This housing holds 14 spring contacts in a machine wall, where a feeder slides in. Dimensions in mm from the wall face.
- Two shoulder screws at 29 centres: shoulder 3.4 × 2, head 5.4 × 1.8. The housing must follow the feeder by 0.4.
- Opening 20.7 × 8.7, three corners filled by 1.4 × 1.5. Room 42 × 11 in front; at most 16 deep behind.
- Feeder tongue 16.7 × 2.0, corner cut 1.4, tip 5.7 behind. Its nose, 19.2 × 5.8, corner cut 2.2, stops 1.5 in front.
- Contacts: two rows of seven, 2.0 pitch, boxes 1.38 square centred 1.79 from the tongue's mid-plane. Box fronts 5.3 behind, but 4.3 for the four at the end away from the feeder's cut corners. Crimps end 8.1 further back; leaves 0.93 wide, centred on the columns, reach 4.45 ahead. The boxes sit 0.225 aside of the columns: away from the feeder's cut corners in the row on the cut side of the tongue, toward them in the other row. Lances on the inner and outer walls, 0.63 wide, flush with the box side nearer the column, 0.29 proud, end 4.0 behind the box front.
- Hold each contact against 8 N. UL 94 V-0. 27,000 a year.

The housing must float, guide and insulate. Ears with 4.4 holes give 0.5 each way on the shoulders. They are 1.8 thick under the heads, so the screws do not clamp them. The body is 19.6 × 7.6 with one full corner to key it in the opening.

A 0.6 chamfer, a 30 degree funnel and a 2.25 slot lead the tongue in. Cut corners in mouth and slot refuse a reversed feeder.

Each cavity is 1.48 square, which leaves 0.05 round the box and at least 0.43 of plastic between the cavities of neighbouring columns. From a window's edge to the next cavity it is only 0.30. A step stops the box. The outer lance springs into a side window and the inner one into a pocket 0.4 deep, each with about 0.2 to fall in.

It is moulded in glass-filled PBT, V-0, for stiffness under the lances. Cavities are cored from the rear, mouth, slot and pockets from the front, and windows by two side slides. The cavities have 0.6 degrees of draft except where the boxes seat.

The model, in CadQuery:

```python
"""Docking housing. x runs along the rows, y from the housing's front toward the wires; the wall face is at y = 4."""

import math

import cadquery as cq

DRAFT = 0.6
SIDE_PLAY = 0.05  # round a signal terminal
PITCH, WAYS, BLUE_WAYS = 2.0, 14, 4
FLANGE_L, FLANGE_H, FLANGE_T, FLANGE_CORNER, EAR_FROM, EAR_H = 38, 9, 4, 2.2, 10.5, 8
SCREW_SPAN, HEAD_D = 29, 6.4
SCREW_D, HEAD_DEPTH = 4.4, 2.2  # floats 0.5 on M3 shoulder screws (shoulder 3.4 x 2, head 5.4 x 1.8)
DOCK_L, DOCK_H, DOCK_DEPTH = 16.8, 7.6, 18.5
RIB_SPAN, RIB_H = 19.6, 4.6
MOUTH_L, MOUTH_H, MOUTH_DEPTH, MOUTH_FLARE = 19.6, 6.2, 2.8, 0.6
SLOT_L, SLOT_H, SLOT_FROM, SLOT_DEPTH, FUNNEL = 17, 2.25, 4.3, 9.8, 30  # gathers the feeder's tongue of 2.0 from 1 aside
MOUTH_KEY, SLOT_KEY = 2.2, 1.4  # one cut corner, so that a feeder enters one way up only
DOCK_FLOOR, DOCK_STOP, DOCK_SEAT_L = 1.05, 9.3, 6  # a cavity's inner face, its step for the contact's box, and its straight length
POCKET_DEPTH = 0.4  # shuts in the inner lance, which so cannot fold back
FIRST_MATE = 1.0  # the supply contacts stand so far forward
DOCK_WINDOW_W, DOCK_WINDOW_L, DOCK_CATCH = 1.0, 2.7, 13.5
PANEL_L, PANEL_FROM, PANEL_TO, PANEL_FLOOR = 15, 8.6, 17.7, 3.35
RECESS_L, RECESS_W, RECESS_DEPTH = 18, 2.2, 0.3
SIGNAL_T = 0.15
SIGNAL_W = 1.38
CAVITY_W = SIGNAL_W + 2 * SIDE_PLAY
BEND_R = 2
DOCK_BOX_H = 1.38
DOCK_LANCE_W = 0.63
DOCK_LEAF_W = DOCK_BOX_H - (BEND_R + 1) * SIGNAL_T


def row(count, pitch):
    return [(k - (count - 1) / 2) * pitch for k in range(count)]


def across(y, toward=1):
    """The plane across a housing at y. Its sketch's y is the housing's z; it faces the wires, or the mate if toward is -1."""
    return cq.Plane(origin=(0, y, 0), xDir=(-toward, 0, 0), normal=(0, toward, 0))


COLUMNS = [(x, FIRST_MATE * (2 * k >= WAYS - BLUE_WAYS)) for k, x in enumerate(row(WAYS // 2, PITCH))]
DOCK_WAYS = [cq.Location((x, DOCK_STOP - ahead, 0), (0, 1, 0), -90 * side)
             * cq.Location((DOCK_FLOOR + SIDE_PLAY + SIGNAL_W / 2, 0, DOCK_LEAF_W / 2 - DOCK_BOX_H))
             for x, ahead in COLUMNS for side in (1, -1)]


def keyed(length, height, key, wider=0):
    """An opening with one cut corner, or its outline moved outward by wider."""
    x, y = length / 2 + wider, height / 2 + wider
    key += (2 - math.sqrt(2)) * wider
    return (
        cq.Sketch()
        .polygon([(-x, -y), (x, -y), (x, y - key), (x - key, y), (-x, y), (-x, -y)])
        .vertices()
        .fillet(0.3 + wider)
    )


def widening(plane, centre, width, height, length):
    """A rectangular prism that widens by the draft along its length."""
    growth = 2 * length * math.tan(math.radians(DRAFT))
    return (
        cq.Workplane(plane)
        .center(*centre)
        .rect(width, height)
        .workplane(offset=length)
        .rect(width + growth, height + growth)
        .loft(ruled=True)
    )


def dock_cavity():
    centre, height = (0, DOCK_BOX_H / 2), DOCK_BOX_H + 2 * SIDE_PLAY
    seat = cq.Workplane(across(0)).center(*centre).rect(CAVITY_W, height).extrude(DOCK_SEAT_L)
    return seat.union(
        widening(across(DOCK_SEAT_L), centre, CAVITY_W, height, DOCK_DEPTH - DOCK_STOP - DOCK_SEAT_L + FIRST_MATE)
    )


def dock_window():
    return cq.Workplane("XY").box(DOCK_H / 2, DOCK_WINDOW_L, DOCK_WINDOW_W, centered=False).translate(
        (CAVITY_W / 2, DOCK_CATCH - DOCK_STOP - DOCK_WINDOW_L, DOCK_BOX_H - DOCK_LANCE_W - 2 * SIDE_PLAY)
    )


mouth, slot = keyed(MOUTH_L, MOUTH_H, MOUTH_KEY), keyed(SLOT_L, SLOT_H, SLOT_KEY)

groove_h = DOCK_LEAF_W + 3 * SIDE_PLAY
way = (
    dock_cavity()
    .union(dock_window())
    # groove for the leaf
    .union(widening(across(0, -1), (0, DOCK_BOX_H + SIDE_PLAY - groove_h / 2), CAVITY_W, groove_h, DOCK_STOP - MOUTH_DEPTH))
    # pocket for the inner lance
    .union(widening(across(DOCK_CATCH - DOCK_STOP, -1), (-CAVITY_W / 2, DOCK_BOX_H - DOCK_LANCE_W / 2),
                    2 * POCKET_DEPTH, DOCK_LANCE_W + 2 * SIDE_PLAY, DOCK_CATCH - SLOT_DEPTH))
)

ear = [(FLANGE_L / 2, EAR_H / 2 - FLANGE_CORNER), (FLANGE_L / 2 - FLANGE_CORNER, EAR_H / 2), (EAR_FROM, FLANGE_H / 2)]
outline = (
    ear
    + [(-x, y) for x, y in reversed(ear)]
    + [(-x, -y) for x, y in ear]
    + [(x, -y) for x, y in reversed(ear)]
)
flange = cq.Sketch().polygon(outline + outline[:1]).vertices().fillet(1.5)

# one full corner keys the body in the machine's wall
body = (
    cq.Sketch()
    .polygon([
        (-RIB_SPAN / 2, -DOCK_H / 2), (DOCK_L / 2, -DOCK_H / 2), (DOCK_L / 2, -RIB_H / 2), (RIB_SPAN / 2, -RIB_H / 2),
        (RIB_SPAN / 2, RIB_H / 2), (DOCK_L / 2, RIB_H / 2), (DOCK_L / 2, DOCK_H / 2), (-DOCK_L / 2, DOCK_H / 2),
        (-DOCK_L / 2, RIB_H / 2), (-RIB_SPAN / 2, RIB_H / 2), (-RIB_SPAN / 2, -DOCK_H / 2),
    ])
    .vertices()
    .fillet(0.4)
)

housing = (
    cq.Workplane(across(FLANGE_T, -1))
    .placeSketch(flange)
    .extrude(FLANGE_T, taper=DRAFT)
    .union(cq.Workplane(across(FLANGE_T)).placeSketch(body).extrude(DOCK_DEPTH - FLANGE_T, taper=DRAFT))
    .copyWorkplane(cq.Workplane(across(0, -1)))
    .rarray(SCREW_SPAN, 1, 2, 1)
    .cboreHole(SCREW_D, HEAD_D, HEAD_DEPTH)
)

flare = cq.Sketch().rect(MOUTH_L + 2 * MOUTH_FLARE, MOUTH_H + 2 * MOUTH_FLARE).vertices().fillet(0.3 + MOUTH_FLARE)
funnel = keyed(SLOT_L, SLOT_H, SLOT_KEY, (SLOT_FROM - MOUTH_DEPTH) * math.tan(math.radians(FUNNEL)))
for opening, start, end, taper in (
    (flare, 0, MOUTH_FLARE, 45),
    (mouth, MOUTH_FLARE, MOUTH_DEPTH, DRAFT),
    (funnel, MOUTH_DEPTH, SLOT_FROM, FUNNEL),
    (slot, SLOT_FROM, SLOT_DEPTH, DRAFT),
):
    housing = housing.cut(cq.Workplane(across(start)).placeSketch(opening).extrude(end - start, taper=taper))

for location in DOCK_WAYS:
    housing = housing.cut(cq.Workplane(obj=way.val().moved(location)))

for side in 1, -1:
    panel = (
        cq.Workplane("XY", origin=(0, (PANEL_FROM + PANEL_TO) / 2, side * PANEL_FLOOR))
        .rect(PANEL_L, PANEL_TO - PANEL_FROM)
        .extrude(side * DOCK_H)
    )
    recess = (
        cq.Workplane("XY", origin=(0, FLANGE_T / 2, side * (FLANGE_H / 2 - RECESS_DEPTH)))
        .rect(RECESS_L, RECESS_W)
        .extrude(side * DOCK_H)
    )
    housing = housing.cut(panel).cut(recess)

result = housing
```
